In a robot's arm this piece takes the turn from the elbow reducer to the forearm, 30 N m at peak, or 17 N m of sideways bending. The reducer's output face is 41 mm across, with a 20 mm pilot 2 mm high, six M4 threads on a 32 mm circle (the first straight up) and a 3 mm pin that stands out 2.5 mm, 16 mm to the side; the forearm's hub lies in the same plane, 44 mm wide and 60 to 72 mm below the elbow axis, with M5 threads at ±6.5 mm and 5 mm dowels at ±16 mm, all 66 mm down. A thin lead leaves the reducer's bore on the axis and must turn back inward above the hub, a cover that leaves 22 mm of depth needs two M3 threads at ±25 mm, 8 mm above the axis, and 100 pieces are needed a year.

The two faces to be joined lie in one plane, so a flat plate does it: 8 mm of 6061-T6, milled from both sides and anodised. A 62 mm disc covers the reducer. Below it the plate narrows to 30 mm and widens again to 44 mm at the hub.

A 20.04 mm bore, 2.5 mm deep, centres it on the pilot, and a 14 mm hole lets the lead out. A slot 10 mm wide and 34 mm long brings the lead back inward. That slot sets the weakest section: 30 N m on a 30 mm wide, 8 mm thick bar less 10 mm in the middle gives about 26 MPa. Bent sideways, 17 N m on its 20 x 8 mm of metal gives about 80 MPa, still far below the alloy's yield.

All screw heads are sunk, with 3.8 mm under the M4 and 2.8 mm under the M5. The dowels slide in 5.02 mm reamed holes and take the turning load off the M5 screws. The cover's M3 threads go right through.

CAD program (CadQuery, mm):

```python
"""Elbow cheek."""

import cadquery as cq

ELBOW_X = 38  # elbow flange, from the arm's axis
CHEEK_D = 62
OUT_PCD = 32
PILOT_D = 20
DRIVER_HOLE = 14
CHEEK_T = 8
CUFF_HUB_Y, CUFF_HUB_Z = 22, -72
LEAD = 0.4  # lead-in chamfer of the pilot bore and dowel holes

inner = cq.Workplane("YZ", origin=(ELBOW_X, 0, 0))
outer = cq.Workplane("YZ", origin=(ELBOW_X + CHEEK_T, 0, 0))

flank = [(15, 0), (15, -48), (CUFF_HUB_Y, CUFF_HUB_Z + 12), (CUFF_HUB_Y, CUFF_HUB_Z)]
cheek = (
    inner.circle(CHEEK_D / 2)
    .extrude(CHEEK_T)
    .union(inner.polyline(flank + [(-y, z) for y, z in flank[::-1]]).close().extrude(CHEEK_T))
)

# corners where the flanks meet the disc and the cuff hub
cheek = (
    cheek.edges("|X")
    .edges(cq.selectors.BoxSelector((ELBOW_X - 1, -16, -50), (ELBOW_X + CHEEK_T + 1, 16, -20)))
    .fillet(7)
)

# pilot bore and sliding dowel holes
cheek = (
    cheek.copyWorkplane(inner)
    .circle((PILOT_D + 0.04) / 2)
    .cutBlind(2.5)
    .copyWorkplane(inner)
    .pushPoints([(y, CUFF_HUB_Z + 6) for y in (-16, 16)])
    .circle(5.02 / 2)
    .cutBlind(CHEEK_T)
)
cheek = cheek.faces("<X").edges().filter(lambda e: e.IsClosed()).chamfer(LEAD)

# cable way
cheek = cheek.copyWorkplane(inner).pushPoints([(0, -40)]).slot2D(34, 10, 90).cutBlind(CHEEK_T)

# driver hole and dowel hole for the reducer's output
cheek = (
    cheek.copyWorkplane(inner)
    .circle(DRIVER_HOLE / 2)
    .cutBlind(CHEEK_T)
    .copyWorkplane(inner)
    .pushPoints([(OUT_PCD / 2, 0)])
    .circle(3.1 / 2)
    .cutBlind(3.5)
)

# output screws, then cuff screws
cheek = (
    cheek.copyWorkplane(outer)
    .polarArray(OUT_PCD / 2, 90, 360, 6)
    .cboreHole(4.5, 7.6, CHEEK_T - 3.8)
    .copyWorkplane(outer)
    .pushPoints([(y, CUFF_HUB_Z + 6) for y in (-6.5, 6.5)])
    .cboreHole(5.5, 9.2, CHEEK_T - 2.8)
)

# tapped holes for the cuff cover screws
cheek = (
    cheek.copyWorkplane(inner)
    .pushPoints([(y, 8) for y in (-25, 25)])
    .circle(3 / 2)
    .cutBlind(CHEEK_T)
)

result = cheek
```
